This cover is the gripping palm of a prosthetic hand. Datum: middle of the wrist face, X to the fingers, Y to the thumb, Z out of the palm; it meets the back's cover at Z 0.

Four fingers, 14 mm wide, fold down onto it from knuckles at X 85 to 93, Y ±10 and ±30. The thumb's rubber boot takes the corner from the wrist to about X 46 on the thumb side, with a flange flush with the skin. Screws can go into the wrist at (6.5, -7), on a flat at Z 17.5, and into the frame at (38, -32), on Z 7. At (68, ±20) two 2.2 x 19 tapping screws pass through the frame, whose face is also at Z 7, and reach the back cover at Z 0.

Bottles and handles are pressed against it with up to 70 N, and must not slip. Sweat and rain are daily; 400 a year.

Objects are squeezed against this face, so it must be stiff, backed by the frame and not slippery. I mould it in PC-ABS with a 1.8 mm wall and give it a soft-touch paint. Three bowed ribs across the palm, 2.6 mm wide and 0.7 mm high, add hold, and a fourth lies on the heel.

Four bosses carry the grip's push straight down: three stand on the frame at Z 7 and one on the wrist's flat. The screw heads sink into them. The two front screws seat at Z 11.5 and, being 19 mm long, end 7.5 mm inside the back cover, so they clamp both covers with one pair.

Under each finger is a notch 15.4 mm wide at its mouth, which leaves 0.7 mm beside the 14 mm finger. It narrows to 14.2 mm at 11 mm behind the knuckle, and ends 14 mm behind it. A raised rim edges each notch.

At the thumb the seam between the cover and the boot's flange is 0.16 mm wide at Z 0, and the draft opens it to about 0.45 mm at the top of the palm. Its edges have draft, so that it leaves the mould and lifts off the hand in one direction.

The part in CadQuery (millimetres):

```python
"""Palm cover."""

import math
import cadquery as cq

KNUCKLES = [(89, 30), (93, 10), (91, -10), (85, -30)]  # index, middle, ring, little
M2_CLEAR = 2.2
M2_WELL = 4.4
M2_SEAT = 1.5
DRAFT = 1
HAND_ROWS = [(2, -24.5, 24.5, -24.5, 24.5, (2, 2), 0), (11, -34, 29, -25, 24, (2.3, 2.2), 0), (24, -40, 35, -26, 24, (2.5, 2.5), 0),
             (40, -40.5, 38.5, -26, 20, (2.5, 2.7), 0), (58, -40, 39.5, -24, 16, (3.4, 2.9), 0), (74, -39.5, 39.5, -21, 12.5, (3.9, 3.1), 0),
             (88, -39, 39, -17.5, 10, (4.5, 3.2), 0), (104, -38.5, 38.5, -12, 4, (4.5, 3.2), 0)]
PALM_WALL = 1.8
WEB_BACK = 4
NOTCH_WIDTH, NOTCH_BACK = 15.4, 14  # in the palm, under each finger
LINE_DEPTH = 0.3
PALM_RIBS, RIB_BOW, RIB_WIDTH, RIB_HEIGHT = (52.5, 56.7, 60.9), 5, 2.6, 0.7
WEB_PANEL = [(45, 3.5), (51.5, 0), (54, 8), (50.5, 32)]
HEEL_PANEL, HEEL_RIB = [(31.5, -37), (46, -37), (50, -6), (36.5, -9.5)], [(44, -35), (46, -22), (49, -8)]
PALM_SEAM, SEAM_WIDTH, NOTCH_RIM = [(66, -38), (73.5, 3), (68.5, 38)], 0.6, 1.6
HEEL_SCREW = (6.5, -7)
EDGE_SCREW = (38, -32)
PALM_SCREWS = [(68, -20), (68, 20)]
PALM_SCREW_SEAT = 11.5
APRON, APRON_GAP = [(-8, -1.5), (41, -3.5), (46.5, 16), (43.5, 32), (42, 55), (-8, 55)], 0.15  # outline of the boot's flange, seen from the palm, and the seam round it at Z -1, where the draft starts
COLLAR_FLAT = 17.5
CHASSIS_HALF = 7


def cross_section(row, slope):
    """The outline across X at x, above mid: y0 to y1 wide at height mid, up to z1 high. power: 2 an ellipse, 3 full, 6 nearly square. It leans in from mid by slope, the draft."""
    x, y0, y1, _, z1, (power, _), mid = row
    y, half, high = (y0 + y1) / 2, (y1 - y0) / 2, z1 - mid
    lean = min(slope * abs(high), 0.6 * half)
    turns = [k * math.pi / 400 for k in range(401)]
    rise = [abs(math.sin(t)) ** (2 / power) if 0 < k < 400 else 0 for k, t in enumerate(turns)]
    fine = [cq.Vector(x, y + (half - lean * r) * math.copysign(abs(math.cos(t)) ** (2 / power), math.cos(t)), mid + high * r) for t, r in zip(turns, rise)]
    run = [0]
    for a, b in zip(fine, fine[1:]):
        run.append(run[-1] + (b - a).Length)
    points = [fine[0]]
    for k in range(1, 12):
        s = run[-1] * k / 12
        i = max(j for j, length in enumerate(run) if length <= s)
        points.append(fine[i] + (fine[i + 1] - fine[i]) * ((s - run[i]) / (run[i + 1] - run[i])))
    points.append(fine[-1])
    ways = [cq.Vector(0, -lean, way * high).normalized() * (run[-1] / 12) for way in (1, -1)]
    arch = cq.Edge.makeSpline(points, tangents=ways, parameters=list(range(13)), scale=False)
    return cq.Wire.assembleEdges([arch, cq.Edge.makeLine(fine[-1], fine[0])])


def even(rows, count=20):
    """Rows at even steps, on curves that pass through the given ones and never overshoot them: a loft through uneven sections bulges."""
    flat = [(*r[:5], *r[5], r[6]) for r in rows]
    steps = [math.hypot(b[0] - a[0], max(abs(v - u) for u, v in zip(a[1:5], b[1:5]))) for a, b in zip(flat, flat[1:])]
    rates = [[(v - u) / h for u, v in zip(a, b)] for a, b, h in zip(flat, flat[1:], steps)]
    slopes = [rates[0], *([2 * p * q / (p + q) if p * q > 0 else 0 for p, q in zip(a, b)] for a, b in zip(rates, rates[1:])), rates[-1]]
    out = []
    for i in range(count):
        s, k = i * sum(steps) / (count - 1), 0
        while k < len(steps) - 1 and s > steps[k]:
            s, k = s - steps[k], k + 1
        t, h = s / steps[k], steps[k]
        r = [(1 + 2 * t) * (1 - t) ** 2 * a + t * (1 - t) ** 2 * h * p + t * t * (3 - 2 * t) * b + t * t * (t - 1) * h * q for a, b, p, q in zip(flat[k], flat[k + 1], slopes[k], slopes[k + 1])]
        out.append((*r[:5], (r[5], r[6]), r[7]))
    return out


def laid(rows, wall, past):
    """The rows moved in by wall, and on past both ends."""
    if wall:
        def slope(k, i):
            a, b = rows[max(k - 1, 0)], rows[min(k + 1, len(rows) - 1)]
            return (b[i] - a[i]) / (b[0] - a[0])

        moved = [(r[0], *(r[i] + wall * math.hypot(1, slope(k, i)) * (1 if i % 2 else -1) for i in range(1, 5)), *r[5:]) for k, r in enumerate(rows)]
        first, last = moved[0], moved[-1]
        rows = [(first[0] - past, *first[1:]), *moved[1:-1], (last[0] + past, *last[1:])]
    return even(rows)


def palm_body(wall=0.0, past=1.0, draft=1.5):
    """The palm half of the hand, a smooth solid along X through HAND_ROWS. With wall: the room inside, which runs past the open ends and reaches 1 below mid."""
    rows = [(*r[:6], r[6] - bool(wall)) for r in laid(HAND_ROWS, wall, past)]
    near = [(rows[max(k - 1, 0)], rows[min(k + 1, len(rows) - 1)]) for k in range(len(rows))]
    steep = [min(math.hypot(1, max(abs(b[1] - a[1]), abs(b[2] - a[2])) / (b[0] - a[0])), 4) for a, b in near]
    return cq.Workplane(obj=cq.Solid.makeLoft([cross_section(r, math.tan(math.radians(draft)) * s) for r, s in zip(rows, steep)]))


WEBS = [(min(a[0], b[0]) - WEB_BACK + 2, (a[1] + b[1]) / 2) for a, b in zip(KNUCKLES, KNUCKLES[1:])]
TAPER = math.tan(math.radians(DRAFT))
PLAN_TAPER = math.tan(math.radians(0.7 * DRAFT))


def turned(steps, at):
    """A solid of revolution through (diameter, distance) pairs."""
    points = [(0, steps[0][1]), *((d / 2, z) for d, z in steps), (0, steps[-1][1])]
    return cq.Workplane("XZ", origin=(*at, 0)).polyline(points).close().revolve(360, (0, 0, 0), (0, 1, 0))


def prism(points, start, end, radius):
    """A polygon with rounded corners, drawn out between two heights."""
    return cq.Workplane("XY", origin=(0, 0, start)).polyline(points).close().extrude(end - start).edges("|Z").fillet(radius)


def outline(points, radius, grow, z):
    """A counterclockwise polygon with rounded corners, then grown all round, at height z."""
    corners = [cq.Vector(x, y, z) for x, y in points]
    arcs = []
    for k, b in enumerate(corners):
        u = (b - corners[k - 1]).normalized()
        v = (corners[(k + 1) % len(corners)] - b).normalized()
        turn = 1 if u.cross(v).z > 0 else -1
        left_u, left_v = cq.Vector(-u.y, u.x, 0), cq.Vector(-v.y, v.x, 0)
        centre = b - u * (radius * math.tan(u.getAngle(v) / 2)) + left_u * (turn * radius)
        reach = turn * (radius + turn * grow)
        arcs.append([centre - way * reach for way in (left_u, (left_u + left_v).normalized(), left_v)])
    edges = []
    for arc, after in zip(arcs, arcs[1:] + arcs[:1]):
        edges += [cq.Edge.makeThreePointArc(*arc), cq.Edge.makeLine(arc[2], after[0])]
    return cq.Wire.assembleEdges(edges)


def apron():
    """The corner of the palm that belongs to the boot, with the seam round it."""
    return cq.Workplane(obj=cq.Solid.makeLoft([outline(APRON, 6, APRON_GAP + (z + 1) * PLAN_TAPER, z) for z in (-2, 28)], True))


def palm_plan():
    """The palm cover from above: a notch under each finger, and the opening for the thumb."""
    points = [(HAND_ROWS[0][0], -50), (KNUCKLES[-1][0] - WEB_BACK - 3, -50)]
    for k, (x, y) in enumerate(KNUCKLES[::-1]):
        before, after = (WEBS[::-1][i][0] - 2 if 0 <= i < len(WEBS) else x - WEB_BACK - 3 for i in (k - 1, k))
        half = NOTCH_WIDTH / 2
        points += [(before, y - half), (x - NOTCH_BACK + 3, y - half + 0.6), (x - NOTCH_BACK, y - half + 4), (x - NOTCH_BACK, y + half - 4), (x - NOTCH_BACK + 3, y + half - 0.6), (after, y + half)]
    points += [(points[-1][0], 50), (HAND_ROWS[0][0], 50)]
    plan = cq.Solid.makeLoft([outline(points, 1.2, -(z + 1) * PLAN_TAPER, z) for z in (-1, 27)], True)
    return cq.Workplane(obj=plan).cut(apron())


def screw_boss(at, foot, seat):
    """A boss that stands on the frame at foot, and the well and hole in it."""
    boss = turned([(M2_WELL + 2.2, foot), (M2_WELL + 2.2 + 2 * TAPER * (30 - foot), 30)], at)
    well = turned([(M2_CLEAR + 0.2, foot - 1), (M2_CLEAR + 0.3, seat), (M2_WELL, seat), (M2_WELL + 2 * TAPER * (30 - seat), 30)], at)
    return boss, well


PALM_FIXINGS = [(HEEL_SCREW, COLLAR_FLAT, COLLAR_FLAT + M2_SEAT), (EDGE_SCREW, CHASSIS_HALF, CHASSIS_HALF + M2_SEAT), *((at, CHASSIS_HALF, PALM_SCREW_SEAT) for at in PALM_SCREWS)]


def rib_prism(line, width=RIB_WIDTH):
    """A strip with round ends along a curve through the points."""
    start, middle, end = line
    return cq.Workplane("XY", origin=(0, 0, 3)).moveTo(*start).threePointArc(middle, end).offset2D(width / 2).extrude(30)


ribs = [rib_prism(line) for line in (*([(x - 0.5, -35), (x + RIB_BOW, -2), (x, 30)] for x in PALM_RIBS), HEEL_RIB)]
rims = [
    cq.Workplane("XY", origin=(x - NOTCH_BACK - NOTCH_RIM + 15, y, 3))
    .rect(30, NOTCH_WIDTH + 2 * NOTCH_RIM - 1)
    .extrude(27)
    .edges("|Z")
    .fillet(6)
    for x, y in KNUCKLES
]
bosses = [screw_boss(*fixing) for fixing in PALM_FIXINGS]

palm = palm_body()
part = palm.cut(rib_prism(PALM_SEAM, SEAM_WIDTH).cut(palm_body(LINE_DEPTH)))

panel_skin = palm_body(-LINE_DEPTH)
for panel, r in ((HEEL_PANEL, 1.5), (WEB_PANEL, 0.5)):
    part = part.union(panel_skin.intersect(prism(panel, 3, 30, r)))

rib_skin = palm_body(-RIB_HEIGHT)
for rib in ribs:
    part = part.union(rib_skin.intersect(rib))

rim_skin = palm.translate((0, 0, RIB_HEIGHT))
for rim in rims:
    part = part.union(rim_skin.intersect(rim))

room = palm_body(PALM_WALL)
for boss, _ in bosses:
    room = room.cut(boss)
part = part.cut(room).intersect(palm_plan())

for _, well in bosses:
    part = part.cut(well)

result = part
```
